Robot builders fix this pinion to their own servo, then slide it into our reducer. Take the motor shaft's tip as zero and measure forward, away from the motor.

The shaft is 14 mm, with a 5 mm key and an M5 thread in its end; 16 mm of it may be used. Two gears wait at 27 mm either side of the axis, between 15 and 20 mm. They have 24 teeth, module 1.5, 20°, profile shift -0.35, and must turn at half the motor's speed. Crank ends beside them reach back to 13 mm and, with their circlips, come within 17 mm of the axis as they turn. Ahead of the gears, a round recess 23.5 mm across has its floor at 22.5 mm; beyond it, only a 16 mm gap between two bosses is open. The motor may sit 1 mm too far in or out.

Peak torque is 10.3 N m. The motor's bearings carry the part, and it must not creep along the shaft. Tooth thinning: 0.03 mm. Quantity: 3,000 a year.

Twelve teeth give the 2:1 step. Unshifted, they would be undercut at 20°; they need at least (17 - 12) / 17 = 0.29, and the +0.35 that matches the gears is enough. The teeth are 7 mm wide: 5 mm for the gears and 1 mm each way for the motor's position.

Behind them a 15 mm neck passes the crank ends. It lies just under the 15.3 mm tooth root, so a hob of up to 45 mm across runs out freely; one of 50 mm would touch the hub's rim. The hub is 24 mm across and leaves 2.7 mm over the keyway. A wider groove at the bore's floor takes the broach's chips.

An M5 set screw, a quarter turn from the key, stops creep. A 5.5 mm hole through the pinion also takes a draw bolt into the shaft.

The part is turned from 16MnCr5 bar. Only the teeth are case-hardened, which keeps the keyed hub and its thread tough.

CAD program (CadQuery, mm):

```python
"""Input gear. z runs toward the motor, and the motor shaft's tip is at z = 80: a place x mm forward of the tip is at z = 80 - x."""

from math import acos, cos, degrees, hypot, pi, radians, sin, tan
import cadquery as cq

LEAD = 0.5
MODULE = 1.5
PRESSURE_ANGLE = 20
PINION_TEETH = 12
SHIFT = 0.35
BACKLASH = 0.03
GEAR_Z, PLANET_W = 60, 5
MOTOR_PLAY = 1  # the motor may set the pinion this far in or out
PINION_Z, PINION_W = GEAR_Z - MOTOR_PLAY, PLANET_W + 2 * MOTOR_PLAY
NECK_D, HUB_D, HUB_Z, HUB_CHAMFER, INPUT_END_Z = 15, 24, 78.5, 1.5, 96  # the input gear's shank
MOTOR_SHAFT_D, MOTOR_SHAFT_DEPTH = 14, 16  # H7, for a servo's DIN 748 shaft end
KEY_W, KEY_DEPTH, KEY_RELIEF_W = 5, 2.3, 2  # DIN 6885
SET_SCREW_M = 5
SET_SCREW_Z = 89
DRAW_HOLE_D = 5.5  # for an M5 draw bolt into the motor shaft's DIN 332 thread


def polar(r, angle):
    return r * cos(radians(angle)), r * sin(radians(angle))


def chamfered(corners):
    """The (diameter, z) points of a section, with each chamfer cut."""
    points = []
    for k, (d, z, *size) in enumerate(corners):
        if not size:
            points.append((d, z))
            continue
        for other_d, other_z, *_ in (corners[k - 1], corners[(k + 1) % len(corners)]):
            share = size[0] / hypot((other_d - d) / 2, other_z - z)
            points.append((d + (other_d - d) * share, z + (other_z - z) * share))
    return points


def half_section(corners):
    """The sketch that a turned piece is revolved from."""
    return cq.Workplane("XZ").polyline([(d / 2, z) for d, z in chamfered(corners)]).close()


def tip_diameter(module, teeth, shift):
    return module * (teeth + 2 + 2 * shift)


def toothed(module, teeth, shift, angle, thinning):
    """Involute teeth of full depth, one of them on +x; they stand a little over their blank."""
    blank_d = tip_diameter(module, teeth, shift)
    root, tip = (blank_d - 4.5 * module) / 2, (blank_d + 0.1) / 2
    pressure, pitch = radians(angle), 360 / teeth
    base = module * teeth / 2 * cos(pressure)
    at_base = (pi / 2 + 2 * shift * tan(pressure) - thinning / module) / teeth + tan(pressure) - pressure
    first, last = (tan(acos(min(1, base / r))) for r in (root, tip))
    rolls = [first + (last - first) * k / 6 for k in range(7)]
    flank = [(base * hypot(1, t), degrees(at_base - t + acos(1 / hypot(1, t)))) for t in rolls]  # radius, half angle of the tooth
    (start, foot), (_, land) = flank[0], flank[-1]
    outline = cq.Workplane("XY")
    for a in (k * pitch for k in range(teeth)):
        outline = (
            outline.spline([polar(r, a - half) for r, half in flank])
            .threePointArc(polar(tip, a), polar(tip, a + land))
            .spline([polar(r, a + half) for r, half in reversed(flank)])
        )
        gap = polar(start, a + foot), polar(root, a + pitch / 2), polar(start, a + pitch - foot)
        if root < base:
            outline = outline.spline(gap, tangents=[(-gap[0][0], -gap[0][1]), gap[2]])
        else:
            outline = outline.threePointArc(*gap[1:])
    return outline.close()


PINION_D = tip_diameter(MODULE, PINION_TEETH, SHIFT)
BORE_FLOOR_Z, KEY_RELIEF_D = INPUT_END_Z - MOTOR_SHAFT_DEPTH, MOTOR_SHAFT_D + 2 * KEY_DEPTH + 1
INPUT_SECTION = [
    # pinion, neck and hub
    (DRAW_HOLE_D, PINION_Z), (PINION_D, PINION_Z, LEAD), (PINION_D, PINION_Z + PINION_W), (NECK_D, PINION_Z + PINION_W), (NECK_D, HUB_Z),
    (HUB_D, HUB_Z, HUB_CHAMFER), (HUB_D, INPUT_END_Z, LEAD),
    # the motor shaft's bore, with chip room for the broach
    (MOTOR_SHAFT_D, INPUT_END_Z, LEAD), (MOTOR_SHAFT_D, BORE_FLOOR_Z + KEY_RELIEF_W), (KEY_RELIEF_D, BORE_FLOOR_Z + KEY_RELIEF_W),
    (KEY_RELIEF_D, BORE_FLOOR_Z), (DRAW_HOLE_D, BORE_FLOOR_Z)]

teeth = toothed(MODULE, PINION_TEETH, SHIFT, PRESSURE_ANGLE, BACKLASH).extrude(PINION_W).translate((0, 0, PINION_Z))
tooth_gaps = cq.Workplane("XY", origin=(0, 0, PINION_Z)).circle(PINION_D / 2 + 1).extrude(PINION_W).cut(teeth)
keyway = cq.Workplane("XY", origin=(0, 0, BORE_FLOOR_Z)).box(
    MOTOR_SHAFT_D / 2 + KEY_DEPTH, KEY_W, MOTOR_SHAFT_DEPTH, centered=(False, True, False))
set_screw_hole = cq.Workplane("XZ").center(0, SET_SCREW_Z).circle(SET_SCREW_M / 2).extrude(-HUB_D)

gear = (
    half_section(INPUT_SECTION)
    .revolve(360, (0, 0, 0), (0, 1, 0))
    .cut(tooth_gaps)
    .cut(keyway)
    .cut(set_screw_hole)
)

result = gear
```
